- Carries nine electric units, 1.2 kg together, inside a metal column without a fan; air rises through it from slots low in the rear cover, by openings in the shelves below and above. Two converters of 150 W output need cooling through their backs.
- It stands against the front of a 40 mm square steel tube. Datum: the upper of two M4 bolts on the tube's middle; the second is 134 below.
- Units, as (x, height), with the distance between their two M3 screws:
  - upright: converters (±84, -6) 86; logic converter (-88, -106) 72; contactor (88, -102) 60
  - level: stop receiver (0, 26) 58; amplifier (0, -29) 62; tilt switch (0, -84) 52; guard controller (0, -112) 92; motor driver (0, -166) 97
- Leads pass to the rear on both sides, at x 70 to 110, about 165 below the datum. The three leads of the stop and reset buttons pass over the top, at x -40, -28 and 30, 56 above the datum.
- Room: 284 wide, from +64 to -204.
- Units are changed from the front only. Two pieces a year.

One flat plate does this job, so there is nothing to bend. I laser-cut it from 2 mm aluminium 5052. I have it down as bare, but it is the converters' heat sink and must be painted, with the clinch nuts' holes masked, before the nuts are pressed in. Without a fan, painted sheet sheds about twice the heat of bare sheet, because it radiates far better. At 90% efficiency each converter loses some 17 W at full output, and 0.1 mm of paint behind it costs under 2 K.

At 256 × 240 mm it covers every unit and leaves 14 mm to each side of the column. The corners have an 8 mm radius.

The units' 18 holes are 4.2 mm, for pressed-in M3 clinch nuts. A screw can then be changed from the front, with nobody holding a nut behind.

The two 4.5 mm bolt holes fall in the gaps between units. The plate can therefore be loaded and wired on the bench, then bolted to the tube as it is.

Two windows of 50 × 26 mm with 10 mm corners let the leads through to the rear. They sit low and outboard, clear of the motor driver. On bare cut edges a supply lead could chafe through and short. I therefore have both windows deburred before painting, and line them with rubber edge trim for 2 mm sheet before any lead goes in; at 2 mm a side it leaves 46 × 22 mm.

The stop and reset buttons' leads cross the plate's top edge. If both leads of the stop button chafed through on a bare edge there, the plate would bridge the button and it would no longer stop the robot. That edge is deburred too and gets the same trim, from 24 to 60 mm to each side of the middle; 14 mm stays free above it for the leads.

The part in FreeCAD (millimetres):

```python
"""Rack. The brief's datum, the upper bolt, is at x = 0, z = -66; z points up, and the plate's front, at y = 52, faces -Y."""

import FreeCAD as App
import Part
from FreeCAD import Vector

X = Vector(1, 0, 0)
Y = Vector(0, 1, 0)
Z = Vector(0, 0, 1)
BOTH = (-1, 1)


def spot(point, up):
    """The place of a screw or a round part: its seat, and the way that its head or axis points."""
    return App.Placement(Vector(*point), App.Rotation(Z, up))


CLINCH = 4.2
CLEAR = {2: 2.4, 2.2: 2.5, 2.9: 3.3, 3: 3.4, 3.5: 4, 4: 4.5, 4.2: 4.5, 5: 5.5, 6: 6.6, 8: 9}
SHEET = 2
TUBE = 40
SPINE_Y = 74
RACK_Y, RACK_HALF, RACK_Z = SPINE_Y - TUBE / 2 - SHEET, 128, (-258, -18)
RACK_SCREWS = [spot((0, RACK_Y, z), -Y) for z in (-66, -200)]
MODULES = {"Servo converter": (74, 74, 32), "Logic converter": (60, 50, 22), "Motor driver": (85, 50, 22), "Contactor": (48, 44, 46), "Main fuse": (50, 20, 22), "Charge fuse": (50, 20, 22), "Fuse block": (76, 40, 30),
           "Stop receiver": (46, 32, 16), "Tilt switch": (40, 26, 16), "Amplifier": (50, 36, 16), "Computer": (116, 112, 38), "USB hub": (60, 36, 22), "Guard controller": (80, 24, 16)}
MODULE_TAB = 3
RACK_LAYOUT = [(name, App.Placement(Vector(x, RACK_Y, z), App.Rotation(X, 90) * App.Rotation(Z, turn))) for name, x, z, turn in (
    ("Servo converter", -84, -72, 90), ("Servo converter", 84, -72, 90), ("Logic converter", -88, -172, 90), ("Contactor", 88, -168, 90), ("Stop receiver", 0, -40, 0),
    ("Amplifier", 0, -95, 0), ("Tilt switch", 0, -150, 0), ("Guard controller", 0, -178, 0), ("Motor driver", 0, -232, 0))]


def module_screws(name):
    return [App.Placement(Vector(s * (MODULES[name][0] / 2 + 6), 0, MODULE_TAB), App.Rotation()) for s in BOTH]


def layout_screws(layout):
    return [at * screw for name, at in layout for screw in module_screws(name)]


def block(x, y, z, r):
    """A block between limits, with its edges along Y rounded."""
    (x0, x1), (y0, y1), (z0, z1) = sorted(x), sorted(y), sorted(z)
    solid = Part.makeBox(x1 - x0, y1 - y0, z1 - z0, Vector(x0, y0, z0))
    edges = [e for e in solid.Edges if abs(e.Vertexes[0].Y - e.Vertexes[1].Y) > 0.001]
    return solid.makeFillet(r, edges)


def span(width, middle=0):
    return middle - width / 2, middle + width / 2


def holes(places, d, depth):
    """A cutter under each screw's seat, down to depth."""
    cutter = Part.makeCylinder(d / 2, depth, Vector(0, 0, -depth))
    return [cutter.transformed(place.toMatrix()) for place in places]


def make_rack():
    plate = block(span(2 * RACK_HALF), (RACK_Y, RACK_Y + SHEET), RACK_Z, r=8)  # rubber trim goes on its top edge, where the buttons' leads cross
    cutters = holes(RACK_SCREWS, CLEAR[4], 4)
    cutters += holes(layout_screws(RACK_LAYOUT), CLINCH, 9)
    for s in BOTH:
        cutters.append(block((s * 66, s * 116), (RACK_Y, RACK_Y + SHEET), (-248, -222), r=10))  # deburred, and lined with rubber trim 2 thick
    return plate.cut(cutters)


result = make_rack()
Part.show(result)
```
